- The seal that moves soap in a hand pump: it pushes on the way down and sucks on the way up.
- Datum: the underside of the plunger rod's 10.2 mm shoulder. Depths are below it, at rest.
- Rod below the shoulder: 6.35 mm across, 6.3 mm at 3 mm depth, then tapering to 5.8 mm at its end, 7 mm deep.
- Cylinder: polished, 11.3 mm across at 2 mm depth and 11.23 mm at 22 mm. The stroke is 11.5 mm down.
- A spring, 8.4 mm outside, pushes up at 7 mm depth with 12.5 to 25.5 N.
- Pressure below reaches 5 bar; suction reaches 0.9 bar. A hard press puts 60 N through the joint with the rod.
- Runs in soap, 20 strokes a day for three years. 200,000 a year.

Pressure and suction come from opposite sides, so I give the piston two lips. One flares down and is spread by pressure; the other flares up and is spread by suction. Both are 11.5 mm across, at least 0.1 mm tight a side, and feather to 0.3 mm. LDPE keeps them supple. They end 3 and 9.5 mm below the shoulder, inside the polished length throughout the stroke.

The web between them is 11 mm across and clears the bore. The hub grips the rod by 0.2 mm, but only over its top 3 mm. Lower down the rod tapers away, so the fit doesn't swell the web against the cylinder. The spring sits inside the lower skirt and holds the hub to the shoulder.

It is moulded in an unsplit ring, so no seam crosses a lip. The lower lip strips through the ring's waist, which is about 4% narrower.

The model, in CadQuery:

```python
"""Piston. Origin: the middle of the web. Pressure spreads the lower lip against the bore, and suction the upper one."""

from math import radians, tan
import cadquery as cq

DRAFT = 0.6  # degrees
GRIP = 0.2
DECK = 1.2
ROOT_R = 0.25
STROKE, OVERRUN = 11.5, 1  # sweeps 1.15 ml; what the cylinder has to spare beyond the lips at each end
NECK_Z = 112.3
NECK_H = 10.2
GASKET_T = 1.5
SQUEEZE = 0.4
COLLAR_H = 22
COLLAR_Z = 112.5
SLEEVE_SUNK = 11
THROAT_DOWN = 14.5
THROAT_L = 2.5
FOOT_D = 6.2
PISTON_D, HUB_D, WEB_T, SKIRT_L, SKIRT_T, LIP_D, LIP_FLARE, LIP_H, LIP_T = 11, 7.8, 1.5, 2.5, 0.8, 11.5, 1.5, 0.2, 0.3
RIM_Z = NECK_Z + NECK_H
FLANGE_Z = RIM_Z + GASKET_T - SQUEEZE
SLEEVE_Z = COLLAR_Z + COLLAR_H - SLEEVE_SUNK
STEM_Z = SLEEVE_Z - STROKE - OVERRUN - DECK
LIP_SPAN = WEB_T + 2 * SKIRT_L
PISTON_Z = FLANGE_Z - THROAT_DOWN - THROAT_L - OVERRUN - LIP_SPAN / 2  # both lips stay in the bore
HUB_H = STEM_Z - DECK - PISTON_Z


def lean(length, draft=DRAFT):
    """What draft takes off a radius over this length."""
    return length * tan(radians(draft))


r, lip, web, end = PISTON_D / 2, LIP_D / 2, WEB_T / 2, LIP_SPAN / 2
hem, hole = r + lean(end), (FOOT_D - GRIP) / 2

# half the web, and a flared skirt that ends in a feathered lip
piston = (
    cq.Workplane("XZ")
    .polyline([(0, 0), (r, 0), (hem, end - LIP_FLARE), (lip, end - LIP_H), (lip, end), (lip - LIP_T, end),
               (hem - SKIRT_T, end - LIP_FLARE), (r - SKIRT_T, web), (0, web)])
    .close()
    .revolve(360, (0, 0, 0), (0, 1, 0))
    .mirror("XY", union=True)
)

# the spring holds this hub against the stem's shoulder
hub = cq.Solid.makeCone(HUB_D / 2 + lean(HUB_H), HUB_D / 2, HUB_H)
bore = cq.Solid.makeCone(hole, hole + lean(web + HUB_H), web + HUB_H, pnt=cq.Vector(0, 0, -web))

result = (
    piston.union(cq.Workplane(obj=hub))
    .edges("%CIRCLE")
    .filter(lambda edge: abs(abs(edge.Center().z) - web) < 1e-4)
    .fillet(ROOT_R)  # roots of hub and skirts
    .cut(cq.Workplane(obj=bore))
)
```
